Each driven wheel of a garden robot slides on to its axle from outside and needs something to keep it there. Take the hub's outer face as z = 0, outward positive.

The hub is 30 mm across with a 15 mm bore. Its keyway is 5 wide and reaches 9.8 mm from the axis. The axle's end lies 0.5 mm inside the face and has an M6 thread, 16 deep. The piece has to press the hub inward against a sleeve and the bearings, and hold it against a side pull of 150 N.

It is in plain view, gets wet, and passes close to people's ankles. The body's side is at z 25, and nothing may stick out past it. Quantity: 60 a year.

A disc under one central screw does the job. It bears on the hub and not on the axle, whose end is 0.5 mm lower, so the screw's pull clamps the whole stack.

I turn it from 6061-T6 bar, which stands the wet, and tumble it, since it shows. At 30 mm it matches the hub and covers the keyway, whose corner lies 10.1 mm from the axis.

It is 5 mm thick. The 6.6 mm hole is countersunk to 13.44 mm for a flat M6 head, which leaves nothing standing out to catch on. The countersink is 3.4 mm deep, so 1.6 mm of straight hole remains under it. The rim is 3 mm high and then slopes in to 20 mm across, which takes the sharp edge away from ankles.

CAD program (build123d, mm):

```python
"""Hub cap."""

from build123d import *

HUB_D = 30
CAP_T = 5


def rounded(corners, radius=0):
    """A flat polygon; radius is one for all corners, or a list."""
    if sum(a[0] * b[1] - a[1] * b[0] for a, b in zip(corners, corners[1:] + corners[:1])) < 0:
        corners, radius = corners[::-1], radius[::-1] if isinstance(radius, list) else radius
    face = Face(Wire.make_polygon(corners))
    for corner, r in zip(corners, radius if isinstance(radius, list) else [radius] * len(corners)):
        if r:
            face = face.fillet_2d(r, [min(face.vertices(), key=lambda v: (Vector(v) - Vector(corner)).length)])
    return face


def turned(profile):
    """The half section of a round piece, from (diameter, z) corners."""
    return Plane.XZ * rounded([(d / 2, z) for d, z in profile])


CAP_PROFILE, CAP_HOLE, CAP_SINK = [(HUB_D - 10, CAP_T), (HUB_D, CAP_T - 2), (HUB_D, 0)], 6.6, 13.44  # ISO 10642 head

with BuildPart() as cap:
    revolve(turned([(0, CAP_T), *CAP_PROFILE, (0, 0)]))
    with Locations((0, 0, CAP_T)):
        CounterSinkHole(CAP_HOLE / 2, CAP_SINK / 2, counter_sink_angle=90)

result = cap.part
```
